The head strap of these goggles must come off by hand, with a push of roughly 10 N, yet hold a 50 N snatch. You have the link between cup and strap.

Datum: the axis of a fixed upright post at the temple, 4 mm across and 4.1 mm long. Brackets above and below stand 5.6 mm apart, closing to 4.1 mm when the lens clamp is tight; until then the clamp's 2 mm screw shows below the post. They reach 4.5 mm to the rear. The cup's wall is 6.8 mm inboard. The strap pulls to the rear.

The strap ends in a flat metal loop, 1.5 mm thick, which swivels on a shouldered pin lying square to the post. The pin's 1.6 mm tail is to be riveted into your part. The loop is 30.8 mm high. In line with your part it reaches up to 4 mm ahead of the pin, but its corners lie about 17 mm from the pin, and it must turn without touching the post.

It gets wet and salty, and a coating would wear off at the post. Two a pair, 60,000 a year.

Snapping on and off by hand while holding 50 N suits an open J: the strap pulls the post into the closed bend, and only a push the other way brings it to the mouth. I stamp and bend it from 0.6 mm spring-hard 301 stainless, left bare because there is nothing to wear off.

The bend has a 5.4 mm bore, loose on the post. The short leg slopes in to a 3.65 mm throat, so it must spring 0.35 mm to pass the 4 mm post. Whether that takes 10 N is to be tested.

At 3.8 mm wide it still turns between the brackets when the clamp is tight. Behind them it widens to a 6.5 mm pad with a 1.7 mm hole for the pin's tail. The hole is 13.7 mm from the post, which lets the loop turn about 70 degrees either way. There it meets a bracket or the clamp's screw, before it can reach the post.

The snatch acts at most 3 mm off the strip: 50 x 3/(3.8 x 0.6²/6) = 660 MPa, which spring-hard strip carries.

The part in CadQuery (millimetres):

```python
"""Hook."""

from math import acos, atan2, cos, hypot, sin, sqrt
import cadquery as cq

TAIL_HOLE = 1.7
HOOK_T, HOOK_W, HOOK_BORE = 0.6, 3.8, 5.4
HOOK_LEG, HOOK_THROAT = 3.5, 3.6  # the leg's slope leaves 3.65 clear at the throat; the push, meant to be about 10 N, is to be tested
HOOK_L = 13.7
HOOK_PAD = 6.5

HOOK_R = (HOOK_BORE + HOOK_T) / 2
r_in, r_out = HOOK_BORE / 2, HOOK_BORE / 2 + HOOK_T
tail_end = HOOK_L + HOOK_PAD / 2

# The leg runs from the bend, at a tangent, to its tip
tip_x, tip_y = HOOK_LEG, HOOK_THROAT + HOOK_T - HOOK_R
tip_distance = hypot(tip_x, tip_y)
bend_end = atan2(tip_y, tip_x) + acos(HOOK_R / tip_distance)
leg_length = sqrt(tip_distance**2 - HOOK_R**2)
nx, ny = cos(bend_end), sin(bend_end)


def leg_tip(r):
    return (r * nx + leg_length * ny, r * ny - leg_length * nx)


# The bent strip
strip = (
    cq.Workplane("XY")
    .moveTo(tail_end, -r_out)
    .lineTo(0, -r_out)
    .threePointArc((-r_out, 0), (r_out * nx, r_out * ny))
    .lineTo(*leg_tip(r_out))
    .lineTo(*leg_tip(r_in))
    .lineTo(r_in * nx, r_in * ny)
    .threePointArc((-r_in, 0), (0, -r_in))
    .lineTo(tail_end, -r_in)
    .close()
    .extrude(HOOK_PAD / 2, both=True)
)

# Its outline seen from the front: corners (x, y, radius) of the upper half
corners = [
    (tail_end, HOOK_PAD / 2, HOOK_PAD / 2 - 0.05),
    (HOOK_L - 1.5, HOOK_PAD / 2, 3),
    (HOOK_L - 5, HOOK_W / 2, 3),
]
upper = [(x, y) for x, y, r in corners] + [(-HOOK_BORE, HOOK_W / 2)]
outline = (
    cq.Workplane("XZ")
    .polyline(upper + [(x, -y) for x, y in reversed(upper)])
    .close()
    .extrude(HOOK_BORE, both=True)
)
for x, y, r in corners:
    outline = outline.edges("|Y").filter(lambda e: abs(e.Center().x - x) < 0.01).fillet(r)

tail_hole = (
    cq.Workplane("XZ")
    .center(HOOK_L, 0)
    .circle(TAIL_HOLE / 2)
    .extrude(HOOK_BORE, both=True)
)

result = strip.intersect(outline).cut(tail_hole)
```
